The gripper hangs on four belts, with a spring at each to keep vibration from the wafers. This part joins one spring to the gripper's base and also levels that corner. Four per vehicle, 1,200 a year.

Heights are from the top of the base, an aluminium plate 8 mm thick. The belt ends in a shackle whose flat foot rests on your part at 28 mm when the gripper is empty. From it a 6 mm rod hangs down 25 mm and carries a round seat, 13.6 across. The spring, 12 mm outside and 20.4 long as fitted, stands on that seat from 4.6 mm up and must lift your part by its upper end. Under load the shackle rises a few millimetres.

Each corner must adjust by 2.5 mm up or down and then lock, without twisting the belt. The case wall is 20 mm from the axis. A belt carries 20 kg × 9.81 / 4 = 49 N, and 250 N at the drive's peak. Clean room.

An upturned cup does both jobs: the spring pushes up under its 3 mm roof, and a thread on its outside screws into the base. Every face is round but for two flats, so it is turned from bar. Stainless 303 needs no coat that a spanner or the moving seat could rub off.

The 14 mm bore guides the 13.6 mm seat. Around it an M18 × 1 thread leaves a thin but sufficient wall: at the relief above the thread, 250 N on 60 mm² is 4 MPa.

The thread runs 7 mm below and 7 mm above the base's top. Raised by 2.5 mm, the cup still has 4.5 mm in the base. Lowered by as much, it still leaves 4.5 mm for a 4 mm lock nut.

The roof's hole is 6.2 mm, so the cup turns freely round the rod while shackle and belt stand still. Flats 17 mm across and 8 high, at the top of the 20 mm body, take the spanner.

The model, in CadQuery:

```python
"""Isolator cup."""

import cadquery as cq

CUP_H = 28
CUP_THREAD = (18, 1)
CUP_THREAD_HALF = 7
CUP_FLATS = (17, 8)


def make_isolator_cup():
    """It turns under its shackle, so levelling doesn't twist the belt."""
    crest, half, (flats, high) = CUP_THREAD[0] / 2, CUP_THREAD_HALF, CUP_FLATS
    cup = (
        cq.Workplane("XZ")
        .polyline([
            (7, -half),
            (crest - 0.7, -half),
            (crest, 0.7 - half),
            (crest, half),
            (crest - 0.75, half),
            (crest - 0.75, half + 2),
            (10, half + 2),
            (10, CUP_H),
            (3.1, CUP_H),
            (3.1, CUP_H - 3),
            (7, CUP_H - 3),
        ])
        .close()
        .revolve(360, (0, 0, 0), (0, 1, 0))
    )
    beside_flats = (
        cq.Workplane("XY", origin=(0, 0, CUP_H - high))
        .pushPoints([(-0.75 * flats, 0), (0.75 * flats, 0)])
        .rect(flats / 2, 2 * flats)
        .extrude(high)
    )
    return cup.cut(beside_flats)


result = make_isolator_cup()
```
